- Pull rod of a robot arm's spring balancer: it links a piston, which squeezes the springs, to an eye on a crank pin.
- Datum: the face that meets the piston. The face that meets the eye is 452 mm away.
- Piston: held by an M20 screw on the rod's axis. Eye: held by an M20 stud and tightened to 100 kN, so the rod needs a grip for a spanner.
- A PTFE-lined bush, chosen to suit the rod, slides on it between about 305 and 450 mm.
- Pull: 13 to 45 kN with each stroke, millions of times.
- It runs inside a spring with a 58 mm bore, with a plastic sleeve between.
- 800 pieces a year.

The M20 threads in the ends settle the diameter. At 30 mm the ring round a thread is π/4 × (30² − 20²) = 393 mm², so the 100 kN preload presses it with 255 MPa. A 25 mm rod would have 177 mm² and 566 MPa. Past the threads, the full section carries 45 kN at 64 MPa.

The bush needs a hard, smooth surface, and ready-ground, hardened shafting has one. I cut it with an abrasive wheel, face both ends square at 452 mm, so that piston and eye seat evenly, and leave the outside alone but for a chamfer on the piston's end and the spanner flats. These go up to 1.5 mm deep into the hard skin, so they are ground. The hard skin is thin, so the softer core still takes drill and tap.

Two spanner flats, 27 mm across, lie 55 to 75 mm from the piston's end. There they are beyond the bottom of the tapped hole, so the rod is solid under them, and in use the bush never reaches them.

The bush does pass over them when it is fitted, from the piston's end. Sharp, hard edges would cut its PTFE lining, so that end has a 0.5 mm chamfer, and the edges of the flats are broken by 0.2 mm with a diamond stone. The eye's end needs no chamfer, and keeps its full ring for the 100 kN.

The part in CadQuery (millimetres):

```python
"""Balancer rod."""

import cadquery as cq

ROD_BUSH = (30, 34, 20)
ROD_LENGTH = 452
LEAD_IN = 0.5  # on the piston's end, where the bush goes on

# their edges are broken by 0.2 with a stone, as the bush passes over them
FLATS_ACROSS = 27
FLATS_START = 55
FLATS_END = 75

# M20 thread for the eye bolt
SIZE = 20
PITCH = 2.5
CORE = 17.5
BOLT_LENGTH = 70
BOLT_GRIP = 40


def tapped_hole():
    """A tapped hole that goes down from the origin, with its drill point."""
    # How deep the thread and its core hole go.
    thread = BOLT_LENGTH - BOLT_GRIP + 2 * PITCH
    depth = BOLT_LENGTH - BOLT_GRIP + 4.5 * PITCH
    return (
        cq.Workplane("XZ")
        .polyline([
            (0, 1),
            (SIZE / 2, 1),
            (SIZE / 2, -thread),
            (CORE / 2, -thread),
            (CORE / 2, -depth),
            (0, -depth - 0.3 * CORE),
        ])
        .close()
        .revolve(360, (0, 0, 0), (0, 1, 0))
    )


rod = (
    cq.Workplane("XY")
    .circle(ROD_BUSH[0] / 2)
    .extrude(ROD_LENGTH)
    .faces("<Z")
    .edges()
    .chamfer(LEAD_IN)
)

flat_depth = ROD_BUSH[0] - FLATS_ACROSS / 2
flat_x = (ROD_BUSH[0] + FLATS_ACROSS / 2) / 2
flats = (
    cq.Workplane("XY", origin=(0, 0, FLATS_START))
    .pushPoints([(-flat_x, 0), (flat_x, 0)])
    .rect(flat_depth, 2 * ROD_BUSH[0])
    .extrude(FLATS_END - FLATS_START)
)
rod = rod.cut(flats)

rod = rod.cut(tapped_hole().rotate((0, 0, 0), (1, 0, 0), 180))
rod = rod.cut(tapped_hole().translate((0, 0, ROD_LENGTH)))

result = rod
```
